Background: in a walking robot's hip and ankle, a servo drives one side of a fork. The other side turns on a small ball bearing, and this pin carries that bearing on an aluminium frame.

Requirements, measured from the frame's front face:
- The frame is 4.3 mm thick there, with a reamed 5 mm hole. A servo case lies only 0.2 mm behind it.
- The bearing is 5 x 11 x 5 mm; its inner ring is 6.9 mm across. Only that ring may be touched or clamped.
- The bearing sits in a wheel and must come off with it, without disturbing the pin. Its screw is reached from the front, through an 8.4 mm opening in the wheel.
- Radial load is 160 N at the bearing's middle, on a flat landing.
- 20 pins a year.

The pin stays in the frame and the bearing comes off, so the two ends need different fits. The rear end is 5.03 mm, a firm press in the reamed hole. It is 4.0 mm long and stops 0.3 mm short of the frame's back, clear of the servo. The front seat is 4.99 mm.

Between them a collar, 6.6 mm across and 0.3 mm high, stops the press and touches only the inner ring. The seat ends 0.1 mm inside the bearing, so a flanged M3 x 8 screw clamps the ring and not the pin's end. A 10 mm screw would reach 4.7 mm behind the frame's face and strike the servo, which lies at 4.5 mm. The thread runs right through, leaving 1 mm of wall.

At the frame's face the load bends the pin by 160 x 2.8 = 448 N mm, about 41 MPa on the hollow section. Stainless 303 bears that easily and cuts cleanly at this size. The pin is turned from each end in a collet.

The model, in FreeCAD:

```python
"""Idler pin. The roll idler's stub, tapped through and pressed into the idler frame"""

import FreeCAD as App
import Part
from FreeCAD import Vector

LEAD_IN = 0.3
PRESS, PIN_PRESS = 0.01, 0.03                         # play of the seat in the bearing's bore, and interference of the pressed end in the frame; both stop on the collar
IDLER_BEARING = (5, 11, 5, 6.9)       # 685: bore, outside, width, inner ring
STUB_COLLAR = (6.6, 0.3)
STUB = STUB_COLLAR[1] + IDLER_BEARING[2] - 0.1      # ends just inside the bearing, which its screw clamps
IDLER_WEB = 4.3


def pin_profile():
    """The idler pin's pressed end and its bearing seat, as radius and height from the collar's underside."""
    d, _, wide, _ = IDLER_BEARING
    root, low, seat, collar = (d + PIN_PRESS) / 2, 0.3 - IDLER_WEB, (d - PRESS) / 2, STUB_COLLAR[0] / 2
    return ([(root - LEAD_IN, low), (root, low + LEAD_IN), (root, 0), (collar, 0)],
            [(collar, STUB_COLLAR[1]), (seat, STUB_COLLAR[1]), (seat, STUB - LEAD_IN), (seat - LEAD_IN, STUB)])


pressed, seat = pin_profile()
outline = [(3 / 2, pressed[0][1]), *pressed, *seat, (3 / 2, STUB)]
points = [Vector(r, 0, z) for r, z in outline]
profile = Part.Face(Part.makePolygon(points + points[:1]))

result = profile.revolve(Vector(0, 0, 0), Vector(0, 0, 1), 360)
Part.show(result)
```
